- Backing plate that gives the controls of a site robot one field of their own on its red top skin.
- It lies flat on the skin, a 2 mm sheet 160 wide, which has matching holes.
- Positions (x, y) from the skin's middle, y forward. Nine 16 mm controls: (−22, 26), (38, 74), (−36, −84), (1, 76), (−36, 68), (−14, −18), (22, −22), (0, −62), (37, −62). One 22 mm stop button: (20, 28), with a 48 mm legend ring.
- The dial at (37, −62) is 30 across, the gauge at (1, 76) 26, the other small heads up to 22. Threaded necks are 14 long, with ring nuts 4 high under the skin.
- A lamp's foot begins at y 98.
- The skin carries the force of hands on the buttons.
- Rain, dust and gloves; 60 a year.

Ten ring nuts already clamp whatever lies between the control heads and the skin, so this plate needs no screws of its own. It carries no load either, and 1 mm of 5052 is enough. With the 2 mm skin and a 4 mm nut, the stack uses 7 of the small controls' 14 mm of neck.

The plate is bedded in sealant against the rain. The small controls' seals bear on its top and the stop button's on the legend ring, but none of them closes the joints below, between ring and plate and between plate and skin. Left dry, these would let water creep in and down through the holes to the contacts. So each of the ten holes gets an unbroken bead of neutral-cure silicone round it, between plate and skin, and the stop button's hole a second one, between ring and plate. The nuts are tightened while the silicone is wet, which spreads it to a thin film. Once it has cured the plate stays on the skin, but a control can still be changed by its nut.

The outline is 112 x 198 mm. The dial's head reaches x 52 and the gauge's y 89, so the edge at 56 and 94 frames them and still stops 4 mm short of the lamp's foot. The corners are rounded to 5.

Holes are 16.2 and 22.3 mm, the usual clearance for such controls. Everything is flat, so a laser cuts it in one pass with no tooling. A dark grey powder coat sets it off from the red.

The model, in build123d:

```python
"""Panel."""

import math
from build123d import *

THIN = 1
CUT = Mode.SUBTRACT
PANEL_X, PANEL_Y = 56, (-104, 94)
STOP_BUTTON = (20, 28)
CONTROLS = {"Start button": [(-22, 26)], "Reset button": [(38, 74)], "Jog button": [(-36, -84)], "Charge gauge": [(1, 76)],
            "Selector": [(-36, 68), (-14, -18), (22, -22), (0, -62)], "Pattern dial": [(37, -62)]}
SMALL_HOLE, LARGE_HOLE = 16.2, 22.3  # IEC 60947 panel holes


def at_z(z):
    return Plane.XY.offset(z)


def outline(points):
    """A face through corners (u, v), or (u, v, radius) where they are rounded."""
    corners, edges = [], []
    for before, here, after in zip([points[-1], *points], points, [*points[1:], points[0]]):
        p, r = Vector(*here[:2]), here[2] if len(here) > 2 else 0
        a, b = (Vector(*before[:2]) - p).normalized(), (Vector(*after[:2]) - p).normalized()
        half = math.radians(a.get_angle(b)) / 2
        corners.append((p + a * (r / math.tan(half)), p + (a + b).normalized() * (r / math.sin(half) - r), p + b * (r / math.tan(half))) if r else (p, p, p))
    for (a, middle, b), (c, _, _) in zip(corners, [*corners[1:], corners[0]]):
        if (a - b).length > 1e-6:
            edges.append(Edge.make_three_point_arc(a, middle, b))
        if (b - c).length > 1e-6:
            edges.append(Edge.make_line(b, c))
    return Face(Wire(edges))


def oblong(u, v, r=0):
    """Corners of a rectangle over two spans; a single number is a size about 0."""
    (u0, u1), (v0, v1) = [s if isinstance(s, tuple) else (-s / 2, s / 2) for s in (u, v)]
    return [(u0, v0, r), (u1, v0, r), (u1, v1, r), (u0, v1, r)]


def prism(plane, points, depth, mode=Mode.ADD):
    extrude(plane * outline(points), abs(depth), dir=plane.z_dir * math.copysign(1, depth), mode=mode)


def pegs(d, plane, points, depth, mode=Mode.ADD):
    discs = [plane * Face(Wire.make_circle(d / 2, Plane((*p, 0)))) for p in points]
    extrude(discs, abs(depth), dir=plane.z_dir * math.copysign(1, depth), mode=mode)


def holes(d, plane, points, depth):
    pegs(d, plane, points, depth, CUT)


def panel_holes(z, depth):
    holes(SMALL_HOLE, at_z(z), [p for places in CONTROLS.values() for p in places], depth)
    holes(LARGE_HOLE, at_z(z), [STOP_BUTTON], depth)


with BuildPart() as panel:
    prism(at_z(0), oblong(2 * PANEL_X, PANEL_Y, 5), THIN)
    panel_holes(0, THIN)  # each is sealed to the skin with a bead of silicone round it

result = panel.part
```
